- A 1.5 mm anode rod brings up to 3 kV d.c. into a vacuum gauge's cell. This part insulates it from the earthed cell wall.
- Positions in mm along the rod, from the part's vacuum end towards the air side.
- At 0 a Kovar cap, sealed to the rod, closes the end vacuum-tight. Its skirt, 6.5 inside diameter, reaches back to 3 and shades the surface from sputtered metal.
- The wall is a Kovar header with a 5 diameter hole from 5 to 7.5, also to be sealed. During joining the air side faces up, and the part must find its height by its own weight.
- Room behind the wall: radius 4.7 up to 13, 3 through a circuit board up to 14.6, 3.6 beyond; the rod's socket starts at 17.7.
- Cell pressure from 5e-9 mbar to 10 bar absolute, bake-out at 160 °C, no elastomers.
- Quantity: 3,000 a year.

Three kilovolts, high vacuum and a 160 °C bake in one small bushing call for alumina. It survives brazing and grows nearly like Kovar. It is pressed and fired; only the vacuum end and the land in the wall are ground and metallised, because only they are brazed.

The land is 4.88 mm in a 5 mm hole: 0.06 mm a side for metallising and filler. A 7 mm rib behind it rests on the wall and sets the height in the furnace.

On the vacuum side the path over the ceramic from cap to wall is 5 mm. On the air side the surface path is about 1.5 + 1.25 + 8 + 1.1 = 12 mm, over rib, stem and end face. The 4.5 mm stem passes the board's hole and ends at 17, short of the socket.

The bore is 1.7 mm, so the rod passes freely and is sealed only at the cap. At 10 bar the land's braze carries 0.9 MPa x π/4 x 5² = 18 N.

The part in FreeCAD (millimetres):

```python
"""Insulator. Its nose's end and its land in the header are ground for the braze."""

import FreeCAD as App
import Part
from FreeCAD import Vector

EDGE = 0.3
HEADER_T = 2.5
HEADER_AT = 40.5
CERAMIC_FIT, PIN_PLAY = 0.12, 0.2  # 0.025 of metallising and 0.035 of filler a side; pins pass the bare bores freely
ANODE_D = 1.5
INSULATOR_D, INSULATOR_L, INSULATOR_AT, STEM_D, RIB_D, RIB_L = 5, 17, 35.5, 4.5, 7, 1.5
NOSE_L = HEADER_AT - INSULATOR_AT
stock = 0

stem = Part.makeCylinder(STEM_D / 2, INSULATOR_L + stock, Vector(0, 0, -stock))
top_edges = [e for e in stem.Edges if e.CenterOfMass.z > INSULATOR_L - EDGE]
stem = stem.makeChamfer(EDGE, top_edges)
land = Part.makeCylinder((INSULATOR_D - CERAMIC_FIT) / 2 + stock, HEADER_T, Vector(0, 0, NOSE_L))
rib = Part.makeCylinder(RIB_D / 2, RIB_L, Vector(0, 0, NOSE_L + HEADER_T))
insulator = stem.multiFuse([land, rib]).removeSplitter()
bore = Part.makeCylinder((ANODE_D + PIN_PLAY) / 2, INSULATOR_L + stock + 2, Vector(0, 0, -stock - 1))
insulator = insulator.cut(bore)

result = insulator
Part.show(result)
```
